Hot binder vapour leaves a sintering furnace by a 35 mm pipe, and this port leads the pipe through the vessel's two dished rear heads without letting it touch cold metal. Measured inward from the port's outer face, its axis meets the outside of the 4 mm jacket head at 67 mm and the inside of the 8 mm vessel head at 101 mm, both sloped by 18 to 19°, with cooling water between them; the pipe is pushed through blind from inside. An 18 kg binder pot, its centre 110 mm beyond the face, is bolted on by a 120 mm flange with four M10 bolts on a 96 mm circle, which reach 18 mm into the port, and a 62 x 4 mm O-ring seals vacuum and 11 bar; 20 ports are needed a year.

The bore is 38 mm, so the hot pipe passes with 1.5 mm of gap all round and binder does not set on a chilled wall. A 3 mm chamfer opens the inner mouth to 44 mm and catches the pipe as it comes in blind.

The port is turned from 304 bar in one piece, which welds to the heads and leaves no joint in the water. The neck is 50 mm across. The pot's weight bends it at the jacket by 18 x 9.81 x 177 / 8,180 = 4 MPa. Its length of 115 mm reaches 5 mm past the sloping vessel head even on the far side, which leaves an edge to weld.

The flange is 20 mm thick, so 18 mm of bolt finds full thread. The O-ring's groove has an inner wall of 62.4 mm: the 62 mm ring is stretched over it and stays put in the upright face.

The model, in build123d:

```python
"""Dewax port."""

from math import cos, radians, sin
from build123d import *

DEWAX_PORT = (50, 38, 3, 10)
NOZZLE_LENGTH = 115
FEED_FLANGE_D, NOZZLE_FLANGE, FEED_CIRCLE = 120, 20, 96
FEED_GROOVE = (5.4, 3.1)
FEED_GROOVE_BORE = 62.4                         # as for vacuum, the ring is stretched over the groove's inner wall, and so stays in the upright face
Z = Vector(0, 0, 1)
ORIGIN, CUT = Vector(0, 0, 0), Mode.SUBTRACT
STANDING = (Align.CENTER, Align.CENTER, Align.MIN)


def rod(d, start, along, length, mode=Mode.ADD):
    with Locations(Plane(origin=start, z_dir=along)):
        Cylinder(d / 2, length, align=STANDING, mode=mode)


def holes(d, places, along, depth):
    with Locations(*(Plane(origin=p, z_dir=along) for p in places)):
        Cylinder(d / 2, depth, align=STANDING, mode=CUT)


def outline(corners):
    """A closed polygon; a third number rounds that corner."""
    with BuildSketch(mode=Mode.PRIVATE) as sketch:
        Polygon(*(c[:2] for c in corners), align=None)
        for c in corners:
            if len(c) > 2:
                fillet(sketch.vertices().sort_by_distance((c[0], c[1], 0))[0], c[2])
    return sketch.sketch


def turned(profile, along=Z, at=ORIGIN, mode=Mode.ADD):
    """A half section of (radius, length) corners, or a sketch of one, revolved about a line."""
    across = Plane(origin=at, z_dir=along).x_dir
    section = Plane(origin=at, x_dir=across, z_dir=across.cross(along)) * (outline(profile) if isinstance(profile, list) else profile)
    revolve(section, Axis(at, along), mode=mode)


def ring(outer, inner, start, end, along=Z, mode=Mode.ADD):
    """A plain ring between two radii."""
    turned([(inner, start), (outer, start), (outer, end), (inner, end)], along, mode=mode)


def polar(radius, angle):
    return radius * cos(radians(angle)), radius * sin(radians(angle))


def bolt_circle(d, count):
    """Holes that straddle the centre lines."""
    return [polar(d / 2, (k + 0.5) * 360 / count) for k in range(count)]


def feed_groove(way):
    ring(FEED_GROOVE_BORE / 2 + FEED_GROOVE[0], FEED_GROOVE_BORE / 2, 0, FEED_GROOVE[1], way, CUT)


def flanged_nozzle(d, bore, lead=0, bolt=8):
    with BuildPart() as part:
        rod(d, ORIGIN, -Z, NOZZLE_LENGTH)
        rod(FEED_FLANGE_D, ORIGIN, -Z, NOZZLE_FLANGE)
        rod(bore, ORIGIN, -Z, NOZZLE_LENGTH, CUT)
        if lead:
            chamfer(part.edges().group_by(Axis.Z)[0].sort_by(SortBy.RADIUS)[0], lead)
        feed_groove(-Z)
        holes(bolt, bolt_circle(FEED_CIRCLE, 4), -Z, NOZZLE_FLANGE)
    return part.part


result = flanged_nozzle(*DEWAX_PORT)
```
